- It guides a 0.8 mm sensor cord round a slight bend, 29°, inside a hollow arm.
- It turns on a fixed 8 mm steel pin. Datum: the pin's axis, and the cord's plane as z = 0.
- On the same pin a cylinder's eye, 16 in diameter, ends at z = 9.2. From 12 mm beside the pin the cylinder's end cap comes closer, to z = 3.2.
- On the other side a boss ends at z = -2.8.
- The cord should pass 12 to 14 mm from the pin's axis, and moves 47 mm over the arm's range, under a few newtons.
- No grease, and no access once the arm is closed.
- 50 a year.

A few newtons and less than one turn need no ball bearing. Acetal runs dry on the steel pin, with a bore of 8.1.

The groove is 25 in diameter, which puts the cord's middle 12.9 from the axis. It is 2 wide, with flanges 1.5 high to keep the cord in.

The sides are tight. At its rim, 14 from the axis, the pulley would meet the cylinder's end cap at z = 3.2, so the rim is only 5 wide and ends at 2.5. Close to the pin there is more room. There a hub of 12 mm goes on to z = 8.9, next to the cylinder's eye. The pulley thus fills the space between eye and boss with 0.6 of play in all, which keeps the groove in the cord's plane without rings or clips. It is turned complete from bar.

CAD program (build123d, mm):

```python
"""Cord pulley."""

from build123d import *

CORD_PULLEY_D = 25
ARM_PIN_D = 8


def half_section(*corners):
    """The sketch of a turned piece from (diameter, z) corners; a third figure chamfers the corner, or rounds it if negative."""
    points = [(corner[0] / 2, corner[1]) for corner in corners]
    with BuildSketch(Plane.XZ) as section:
        Polygon(*points, align=None)
        for point, corner in zip(points, corners):
            if len(corner) > 2:
                vertex = section.vertices().sort_by_distance(point)[0]
                chamfer(vertex, corner[2]) if corner[2] > 0 else fillet(vertex, -corner[2])
    return section.sketch


def cord_groove(diameter, z):
    """Corners of a drum's groove and its two flanges, rising in z."""
    return [(diameter + 3, z - 1), (diameter, z - 1), (diameter, z + 1), (diameter + 3, z + 1)]


bore, rim = ARM_PIN_D + 0.1, CORD_PULLEY_D + 3
with BuildPart() as pulley:
    revolve(half_section((bore, -2.5), (rim, -2.5), *cord_groove(CORD_PULLEY_D, 0), (rim, 2.5), (12, 2.5), (12, 8.9), (bore, 8.9)), Axis.Z)

result = pulley.part
```
